A sheet router holds its work by vacuum, in four separate zones. This part is the bed of one zone. Its datum is the zone's centre.

- Zone: 1,524 × 762 mm, edge to edge with its neighbours.
- It lies on steel bearers, 80 mm wide, which run across it at ±254 and ±762 mm. In half of the places, one outer bearer is at 716 mm instead.
- Air is drawn from below at (0, 275), through a 38 mm bore. A soft ring, 80 mm across, presses on the underside there.
- A porous board, 12 mm thick, lies on top and must be drawn down evenly. The vacuum must not leak to the next zone.
- Load: 750 N spread, under a mist of coolant.
- The top must stay flat.
- 800 are needed a year.

Coolant mist rules out bare wood board, which swells. Phenolic laminate stays flat when damp and can be routed on a vacuum table. At 25 mm it has 19 mm left under the grooves. Over the 428 mm between bearers the load bends it with about 0.3 MPa.

Grooves 6 mm wide and deep at 50 mm pitch leave lands of 44 mm to carry the board. The outermost groove holds a sealing cord, which closes the zone. A feeder 36 mm wide and 16 mm deep runs from the 40 mm port to the cross grooves. Its two directions give 1,152 mm², as much as the 38 mm bore.

Twelve M8 screws sit in counterbores 12 mm deep. The outer ones are at ±739 mm, the middle of the strip that both bearer positions share, so one panel fits every place. Only the two at (±231, 0) lie inside the cord. The counterbores have room for sealing washers.

The part in CadQuery (millimetres):

```python
"""Bed panel. One vacuum zone; origin in the middle of its top."""

import cadquery as cq

CLEAR = {3: 3.4, 4: 4.5, 5: 5.5, 6: 6.6, 8: 9, 10: 11}


def grid(xs, ys):
    return [(x, y) for x in xs for y in ys]


def both(v, about=0):
    return (about - v, about + v)


def row(count, pitch, about=0):
    return [about + (k - (count - 1) / 2) * pitch for k in range(count)]


BED_L = 3048
BED_W = 1524
BED_T = 25
BEARER_COLUMN = 23
ZONE = (BED_L / 2, BED_W / 2)
ZONE_SCREWS = grid((*both(ZONE[0] / 2 - BEARER_COLUMN), *both(BED_L / 12 - BEARER_COLUMN)), row(3, 355))
BED_COUNTERBORE = (18, 12)
GROOVE = 6
GROOVE_X = row(29, 50)
GROOVE_Y = row(14, 50)
PORT_D, PORT_AT = 40, (0, GROOVE_Y[-2])
FEEDER = (2 * GROOVE_X[-2], 36, 16)  # leads from the port to every cross groove, with 2 x 576 mm2 for the 1134 of the 38 mm bore below


def groove_outline(width):
    """The outermost groove of a zone, in which its gasket lies."""
    return cq.Workplane("XY").rect(2 * GROOVE_X[-1], 2 * GROOVE_Y[-1]).offset2D(width / 2)


land = GROOVE_X[1] - GROOVE_X[0] - GROOVE
panel = (
    cq.Workplane("XY")
    .rect(*ZONE)
    .extrude(-BED_T)
    .pushPoints([PORT_AT])
    .hole(PORT_D)
    .pushPoints(ZONE_SCREWS)
    .cboreHole(CLEAR[8], *BED_COUNTERBORE)
)
grooves = (
    groove_outline(GROOVE)
    .rarray(land + GROOVE, land + GROOVE, len(GROOVE_X) - 1, len(GROOVE_Y) - 1)
    .rect(land, land)
    .extrude(-GROOVE)
)
feeder = (
    cq.Workplane("XY")
    .center(*PORT_AT)
    .slot2D(FEEDER[0] + FEEDER[1], FEEDER[1])
    .extrude(-FEEDER[2])
)

result = panel.cut(grooves, clean=False).cut(feeder, clean=False)
```
